When a window robot drives or turns with a window frame at its side, a free roller at each rear corner should touch first and let it slide past. We need 60,000 a year.

Take heights from the glass. The roller turns on a fixed upright plastic sleeve, 15.2 mm across at 5 mm and 15.0 mm at 14.7 mm. Below 5 mm the sleeve has a lip 16.4 mm across, down to 2.6 mm, which must carry the roller. At 14.7 mm a fixed face, 17.9 mm across, closes the top.

The pod above has a radius of 11 mm about the same axis and must not touch the frame before the roller does. The bumper's notch round the roller is 25 mm across.

The worst push is 50 N from the side. Water and grit get in, and nobody will oil it.

Without oil, on a plastic sleeve, acetal is the natural choice. The load is light: 50 N over about 15 × 9.3 mm is 0.36 MPa. Injection moulding makes it in one piece.

The roller is 24 mm across, 1 mm proud of the pod in radius and 0.5 mm clear of the notch. It stands from 3 to 14.4 mm, which leaves 0.3 mm under the upper face. The tread tapers by only 0.24 mm across. The mould parts at the upper face, so no seam runs round the tread. The lower edge is rounded by 0.8 mm.

The bore is 15.3 mm at the top and 15.6 mm at the shoulder, which leaves 0.14 to 0.21 mm of radial play for water and fine grit. Below, a 17.4 mm recess takes the sleeve's lip. Its shoulder at 5.1 mm overlaps the lip by about 0.4 mm all round, so the roller can't drop off.

The model, in FreeCAD:

```python
"""Rear roller."""

import math
import FreeCAD as App
import Part
from FreeCAD import Vector

DRAFT = 1  # bore; the recess for the lip has three times as much
RIB_DRAFT = 0.6  # tread
GAP = 0.3  # between mouldings that slide
REAR_ROLLER = (24, 14.4)
ROLLER_Z = 3
SLEEVE_D = 15
SLEEVE_LIP = (16.4, 5)
ORIGIN = [(0, 0)]


def lean(height, draft=RIB_DRAFT):
    return abs(height) * math.tan(math.radians(draft))


def bosses(places, d, root, tip, draft=RIB_DRAFT):
    """Drafted round bosses, or bores, that are d across at their tip."""
    radii = [d / 2 + lean(tip - root, draft), d / 2][:: 1 if tip > root else -1]
    return [Part.makeCone(*radii, abs(tip - root), Vector(x, y, min(root, tip))) for x, y in places]


def roller_bore():
    lip_d, lip_z = SLEEVE_LIP
    bore = bosses(ORIGIN, SLEEVE_D + GAP, lip_z, REAR_ROLLER[1], DRAFT)
    recess = bosses(ORIGIN, lip_d + 1, ROLLER_Z, lip_z + 0.1, 3 * DRAFT)
    return bore + recess


d, top = REAR_ROLLER
roller = bosses(ORIGIN, d - 2 * lean(top - ROLLER_Z), top, ROLLER_Z)[0]
rim = [e for e in roller.Edges if abs(e.CenterOfMass.z - ROLLER_Z) < 0.01]
roller = roller.makeFillet(0.8, rim)
for tool in roller_bore():
    roller = roller.cut(tool)

result = roller.removeSplitter()
Part.show(result)
```
